Each edge of an adjustable vacuum slit rides on a carrier; we need 120 a year.

Datum: x = 0 at the slit edge, positive away from the slit; y along the edge from its middle; z = 0 at the mid-plane of the leaf springs.

- Jaw: 9.5 × 26 mm, underside at z = +3, two M1.6 screws at (4.5, ±7.5).
- Drive post: 3 mm dowel along z at (6.78, 0), pushed with up to 7 N at z = −14.8.
- Leaf springs: 6 mm wide, the nearer one clamped against x = 11 from y = −25.3 to −13.3 by M3 screws along x at y = −16.3 and −22.3. Its other end is fixed from y = +13.3.

From the straight-leaf position the carrier moves 0.54 mm in and 0.96 mm out. A floor lies at z = −3.3. With the slit shut, a fixed face stands at x = 2.3 beside the clamped end. Vacuum, 100 °C bake, stray light unwelcome.

The loads are only newtons, so what counts is true faces and room to move. I mill it from 6061-T6, 6 mm thick to match the leaves, which leaves 0.3 mm over the floor. Black nickel keeps reflections down.

The front face stands at x = 2.5. That keeps it behind the jaw's edge and 0.2 mm off the fixed face when the slit is shut.

The back is flat at x = 11 where the leaf is clamped, then tapers to 9.5 at the far end. With a straight back, 0.96 mm of outward travel would run it into the leaf's fixed end; the 1.5 mm relief leaves about 0.5 mm.

The post hole is 2.98 mm for a press fit, with nearly 2 mm of metal at its thinnest side. It goes right through, as do the tapped holes for jaw and leaf screws, so none can trap gas.

CAD program (build123d, mm):

```python
"""Carrier. Hangs by its tail on two parallel leaves, so nothing slides and the edge stays parallel; x = 0 is the jaw's edge."""

from math import hypot
from build123d import *

PRESS = 0.02
SLIT_MAX = 3
JAW_L = 26
JAW_SCREWS = [(4.5, 7.5), (4.5, -7.5)]
CARRIER_X = 2.5
CARRIER_BACK = 11
STAGE_T = 6
STAGE_GAP = 0.3
LEAF_RELIEF = 1.5
LEAF_CLAMP_L = 12
PIN_D = 3
LEAF_Y = JAW_L / 2 + STAGE_GAP
LEAF_END = LEAF_Y + LEAF_CLAMP_L
LEAF_SCREWS = [LEAF_Y + LEAF_CLAMP_L / 4, LEAF_END - LEAF_CLAMP_L / 4]
SLOPE = 0.2
CONE_D = 12
POST_X = (CONE_D + PIN_D * hypot(1, SLOPE) - SLIT_MAX / 2) / 2
DOWN = (Align.CENTER, Align.CENTER, Align.MAX)
ALONG_X = Rot(0, 90, 0)


def hole(d, depth):
    Cylinder(d / 2, depth, align=DOWN, mode=Mode.SUBTRACT)


with BuildPart() as carrier:
    with BuildSketch():
        Polygon((CARRIER_X, -LEAF_END), (CARRIER_BACK, -LEAF_END), (CARRIER_BACK, -LEAF_Y), (CARRIER_BACK - LEAF_RELIEF, JAW_L / 2),
                (CARRIER_X, JAW_L / 2), align=None)
    extrude(amount=STAGE_T / 2, both=True)
    with Locations(*[Pos(CARRIER_BACK, -y) * ALONG_X for y in LEAF_SCREWS]):
        hole(3, CARRIER_BACK)
    with Locations((POST_X, 0)):
        Hole((PIN_D - PRESS) / 2)
    with Locations(*JAW_SCREWS):
        Hole(1.6 / 2)

result = carrier.part
```
